- Two of these hold the lower edge of a robot's plastic nose cover to its chassis.
- The cover's inner face is upright, with a radius of 1,096 mm seen from above. Its lower edge is 9 mm above the chassis plate. No hole may show in it.
- The plate is flat, level and 8 mm thick, with a 4.5 mm hole 24 mm behind the cover's inner face. A tool reaches it only from below.
- A person may pull at the cover with 300 N, so 150 N on each.
- The cover comes off for repairs.
- Splash water from the floor.
- 400 a year, two per robot.

An angle does it: one leg glued to the cover, the other screwed to the plate. It is 4 mm S235, laser cut, folded once and zinc plated against splashes.

The thickness gives the foot its own M4 thread, so a screw from below needs no nut where no hand reaches. An M4 × 12 passes the 8 mm plate and fills the 4 mm thread.

The upright leg is 45 mm high and 30 wide. The cover starts 9 mm up, so 36 × 30 = 1,080 mm² is glued. Over 30 mm the cover's curve departs from flat by only 15² / (2 × 1,096) = 0.1 mm, which the glue fills; the leg can stay flat.

A pull of 150 N acts about 27 mm up: 150 × 27 / (30 × 4² / 6) = 51 MPa in the bend. The steel is safe; the glue's resistance to peeling is to be tested.

The part in build123d (millimetres):

```python
"""Nose bracket."""

import math
from build123d import *

PLATE = 4
TAP = 4
BRACKET_W = 30
BRACKET_H = 45
BRACKET_FOOT = 36
BRACKET_HOLE = 24


def polar(r, angle, centre=(0, 0)):
    return centre[0] + r * math.cos(math.radians(angle)), centre[1] + r * math.sin(math.radians(angle))


CUT = Mode.SUBTRACT


def walk(start, heading, runs, left=0):
    """Edges of a path of straights (a length) and bends (radius, degrees to the left), moved to its left."""
    point, edges = polar(left, heading + 90, start), []
    for run in runs:
        if isinstance(run, tuple):
            turn = math.copysign(90, run[1])
            r = run[0] - left * turn / 90
            centre = polar(r, heading + turn, point)
            middle, end = (polar(r, heading - turn + run[1] * k, centre) for k in (0.5, 1))
            edges.append(Edge.make_three_point_arc(point, middle, end))
            point, heading = end, heading + run[1]
        elif run:
            edges.append(Edge.make_line(point, point := polar(run, heading, point)))
    return edges


def strip(start, heading, runs, t, plane=Plane.XY):
    """The section of bent sheet that lies t thick to the left of a path."""
    near, far = walk(start, heading, runs), walk(start, heading, runs, t)
    return plane * Face(Wire([*near, *far, Edge.make_line(near[0] @ 0, far[0] @ 0), Edge.make_line(near[-1] @ 1, far[-1] @ 1)]))


def rod(d, z0, z1, spots=((0, 0),), plane=Plane.XY, mode=Mode.ADD):
    with Locations(plane.offset((z0 + z1) / 2)):
        with Locations(*spots):
            Cylinder(d / 2, abs(z1 - z0), mode=mode)


def holes(d, z0, z1, spots=((0, 0),), plane=Plane.XY):
    rod(d, z0, z1, spots, plane, CUT)


lean = 0
hole = TAP

back = 2 * PLATE * math.tan(math.radians(45 + lean / 2))
with BuildPart() as bracket:
    extrude(strip((-BRACKET_FOOT, 0), 0, [BRACKET_FOOT - back, (2 * PLATE, 90 + lean), BRACKET_H - back], PLATE, Plane.XZ), BRACKET_W / 2, both=True)
    holes(hole, 0, PLATE, [(-BRACKET_HOLE, 0)])

result = bracket.part
```
